Two ball bearings 684 (4 × 9 × 4 mm) carry a 4 mm feed shaft inside a hollow steel journal, in one straight 9 mm bore that has a shoulder in front and is filled from the back. A spring presses on the front bearing's inner ring with 4 N toward the back, and only a light press fit holds that bearing. Design the piece that keeps it in place and sets the 1 mm gap to the rear bearing, which goes in afterwards. The shaft and inner rings turn at up to 720 rpm within the journal, which itself spins at 3,000 rpm; the inner rings are 5.6 mm across at their faces. Ten are needed a year.

The bore has no shoulder at the back and no room for a circlip groove in a 1 mm gap, so the spacer holds itself: a ring 1 mm long and 9.04 mm across, pressed into the 9 mm bore. It then carries the spring's 4 N without relying on the rear bearing's fit.

One end tapers from 8.8 mm to full size over 0.3 mm. That end goes in first and centres the ring before it starts to press.

The hole is 7 mm. The ring bears only on the outer part of each bearing and stays 0.7 mm clear of the turning inner rings, and 1.5 mm clear of the shaft. Brass C360 turns cleanly and gives a little as it is pressed into the steel. Turning and parting off finish the piece, with no tooling to pay for.

The part in build123d (millimetres):

```python
"""Bearing spacer."""

import math
from build123d import *

EDGE = 0.3  # broken edge of turned pieces
PRESS = 0.04


def contour(profile):
    """Half section (r, z) of a turned piece. A profile is (start, outside, bore), each side a list of steps
    (d, up to z) or cones (d, d, up to z). Square corners are broken by EDGE, or by the profile's fourth size outside and its fifth in the bore."""
    def side(steps):
        z, points = profile[0], []
        for *ds, end in steps:
            points += [(ds[0] / 2, z), (ds[-1] / 2, end)]
            z = end
        return points

    outside = side(profile[1])
    ends, (edge, bore_edge, *_) = (outside[0][1], outside[-1][1]), (*profile[3:], EDGE, EDGE)
    raw = outside + side(profile[2] or [(0, ends[1])])[::-1]
    raw = [p for k, p in enumerate(raw) if math.dist(p, raw[k - 1]) > 1e-6]
    points = []
    for a, b, c in zip(raw[-1:] + raw, raw, raw[1:] + raw[:1]):
        la, lc = math.dist(a, b), math.dist(b, c)
        turn = ((b[0] - a[0]) * (c[1] - b[1]) - (b[1] - a[1]) * (c[0] - b[0])) / la / lc
        size = min(edge if b in outside else bore_edge, 0.4 * la, 0.4 * lc)
        fine_bore = b not in outside and (b[0] < 1.2 or b[0] < 3.9 and b[1] not in ends)
        if turn > 0.999 and b[0] > 0.5 and size > 0.15 and not fine_bore:
            points += [tuple(q + (p - q) * size / n for p, q in zip(far, b)) for far, n in ((a, la), (c, lc))]
        else:
            points.append(b)
    return points


def turned(profile):
    """Revolves a profile about Z."""
    with BuildSketch(Plane.XZ) as sketch:
        Polygon(*contour(profile), align=None)
    revolve(sketch.sketch, Axis.Z)


BEARING_SPACER = (0, [(8.8, 9 + PRESS, EDGE), (9 + PRESS, 1)], [(7, 1)], 0, 0)  # pressed into the journal, it holds the front feed bearing against the cone spring
profile = BEARING_SPACER

with BuildPart() as piece:
    turned(profile)

result = piece.part
```
